Design the holder for a belt's idler wheel, which also lets the fitter tension the belt. Datum is the wheel's axis, with the belt pulling forward.

The wheel is 106 mm in diameter and 30 mm wide. With its bearings and spacers it fills 37.8 mm along a 12 x 60 mm plain pin. The belt's inner sides run 47 mm above and below the axis. Behind, a fixed plate has its near face 96.5 mm from the axis. Two M8 screws, 28 mm apart sideways, come through it and end 66 mm from the axis. Locknuts on them take up 6.8 mm in front of the plate. Tensioning draws the holder 8 mm back.

The pull is 1 kN in work and 3 kN in a crash. The pin must not wander. Damp air, 12 a year.

The holder is a U open to the front, so the wheel goes in with its spacers and the pin follows. It is milled from 6061 as one outline, 36 mm high, well inside the belt's two runs.

The gap is 38 mm, 0.2 mm over the stack. Its floor lies 60 mm from the axis, 7 mm behind the wheel, with 10.5 mm corner radii that a stout cutter can reach. Two 12 mm cheeks carry the pin: 1,500 / (12 x 12) = 10 MPa in a crash. Their holes are reamed in line.

The back wall ends at 80 mm, which still clears the locknuts after 8 mm of take-up. It is 20 mm thick and tapped M8 for both screws, which start with 14 mm engaged. An M6 set screw from the top of one cheek holds the pin.

The model, in build123d:

```python
"""Idler fork. The origin is on its underside, 18 mm below the wheel's axis; the front is toward -x, and z is up."""

from dataclasses import dataclass
from functools import cache
from build123d import *

HEAD_SINK = 18.2
PITCH = {4: 0.7, 5: 0.8, 6: 1, 8: 1.25, 10: 1.5}
AXLE_D = 12
FORK_GAP, FORK_W, FORK_H, FORK_NOSE, FORK_THROAT, FORK_BACK, JACK_SCREWS = 38, 62, 36, 18, 60, 80, 28
X, Y, Z = Vector(1, 0, 0), Vector(0, 1, 0), Vector(0, 0, 1)
CUT = Mode.SUBTRACT


def at(point, z=Z, x=None):
    """A place with its origin at point and its z and x axes as given."""
    return Location(Plane(Vector(point), x_dir=x or (Y if abs(z.X) > 0.9 else X), z_dir=z))


def outline(corners):
    """A polygon; a third number rounds that corner."""
    with BuildSketch(mode=Mode.PRIVATE) as sketch:
        with BuildLine():
            Polyline(*[c[:2] for c in corners], close=True)
        make_face()
        for x, y, r in (c for c in corners if len(c) > 2):
            fillet(sketch.vertices().sort_by_distance((x, y, 0))[0], r)
    face = sketch.face()
    return face if face.normal_at().Z > 0 else -face


def turned(points):
    """A solid of revolution about z, from (radius, z) points."""
    with BuildPart(mode=Mode.PRIVATE) as part:
        revolve(Plane.XZ * outline(points), axis=Axis.Z)
    return part.part


@dataclass(frozen=True)
class Bore:
    """A hole drilled in a jig: plain, sunk, tapped or reamed."""
    start: tuple
    along: tuple
    d: float
    depth: float
    kind: str = "plain"

    @property
    def pilot(self):
        return round(self.d - PITCH[self.d] + 0.01, 1)

    @property
    def pilot_depth(self):
        return self.depth + 5 * PITCH[self.d]


@cache
def drilled_room(d, depth, kind):
    """What a bore takes away, along z."""
    r = d / 2
    if kind == "sunk":
        return turned([(0, 0), (HEAD_SINK / 2, 0), (r, HEAD_SINK / 2 - r), (r, depth), (0, depth)])
    if kind != "tap":
        return turned([(0, 0), (r, 0), (r, depth), (0, depth)])
    bore = Bore((0, 0, 0), (0, 0, 1), d, depth, kind)
    pilot, end = bore.pilot / 2, bore.pilot_depth
    return turned([(0, 0), (r, 0), (r, depth), (pilot, depth), (pilot, end - 0.6 * pilot), (0, end)])


def bored(part, bores):
    with BuildPart(mode=Mode.PRIVATE) as result:
        add(part)
        if bores:
            add([at(b.start, Vector(b.along)) * drilled_room(b.d, b.depth, b.kind) for b in bores], mode=CUT)
    return result.part


IDLER_FORK_BORES = [Bore((0, -FORK_W / 2, FORK_H / 2), (0, 1, 0), AXLE_D, FORK_W, "ream"),
                    Bore((0, (FORK_W + FORK_GAP) / 4, FORK_H), (0, 0, -1), 6, (FORK_H - AXLE_D) / 2 + 3, "tap"),
                    *[Bore((FORK_BACK, s * JACK_SCREWS / 2, FORK_H / 2), (-1, 0, 0), 8, FORK_BACK - FORK_THROAT + 10, "tap") for s in (-1, 1)]]


def idler_fork_face():
    half = [(FORK_BACK, FORK_W / 2, 5), (-FORK_NOSE, FORK_W / 2, 3), (-FORK_NOSE, FORK_GAP / 2, 1), (FORK_THROAT, FORK_GAP / 2, 10.5)]
    return outline(half + [(x, -y, r) for x, y, r in half[::-1]])


with BuildPart() as part:
    extrude(idler_fork_face(), amount=FORK_H)

result = bored(part.part, IDLER_FORK_BORES)
```
